The upper run of a crawler's rubber track rests on a pair of rollers, one on each side of the track frame. One long M10 bolt clamps both rollers to the frame. This part holds a roller out at its proper distance.

Measured from the track's middle plane, along the bolt:
- The frame's outer face is at 21; its hole is 10.3.
- The near end of the roller's fixed inner sleeve is at 40. The sleeve is 18 across, 17 at its chamfered end face, with a 10.1 bore.
- The track's guide horns pass over this space and come down to 29 from the bolt's axis.

The bolt clamps with up to 25 kN. Nothing turns on this part. It lives in cement slurry. The maker needs 400 a year.

The faces at 21 and 40 fix the length at 19. What remains is a tube that bears the clamp force and stays under the horns.

Precision steel tube, 20 outside with a 4 mm wall, slides over the M10 bolt with a 12 mm bore. The smallest contact is against the roller's sleeve, between 12 and 17 across: 114 mm². At 25 kN that is 219 MPa, just below the 235 MPa yield of S235. A thinner wall with a larger bore would cut into this contact.

The tube's top lies 10 from the axis, so the horns pass 19 clear. Sawing to length is the only forming step. Zinc plating delays rust but doesn't last, since cement slurry is alkaline and attacks zinc. Rust then starts on the tube's outside, which stands out past the 17 of the contact by 1.5 all round. At 0.1 mm a year, a usual rate for bare steel in the wet, it takes 15 years to reach the contact, so the plated tube will do.

CAD program (build123d, mm):

```python
"""Carrier spacer, along z from the frame's outer face at z = 0, which is 21 from the track's middle plane."""

from functools import cache
from build123d import *

HORN_Y = (28, 39)
GUIDE_PLAY = 3  # on each side of a horn
LANE_Y = HORN_Y[1] + GUIDE_PLAY  # from here outward the track is smooth inside, for wheels and rollers
CARRIER_W = 38
CARRIER_SLEEVE = (18, 42)
CARRIER_Y = LANE_Y + CARRIER_W / 2
FRAME_T = 5
FRAME_GAP = 32
FRAME_HALF = FRAME_GAP / 2 + FRAME_T


def make_tube(d, wall, length):
    with BuildPart() as tube:
        with BuildSketch():
            Circle(d / 2)
            Circle(d / 2 - wall, mode=Mode.SUBTRACT)
        extrude(amount=length)
    return tube.part


FRAME_SPACER = (20, 4, FRAME_GAP)
CARRIER_SPACER = (*FRAME_SPACER[:2], CARRIER_Y - CARRIER_SLEEVE[1] / 2 - FRAME_HALF)


@cache
def make_carrier_spacer():
    return make_tube(*CARRIER_SPACER)


result = make_carrier_spacer()
```
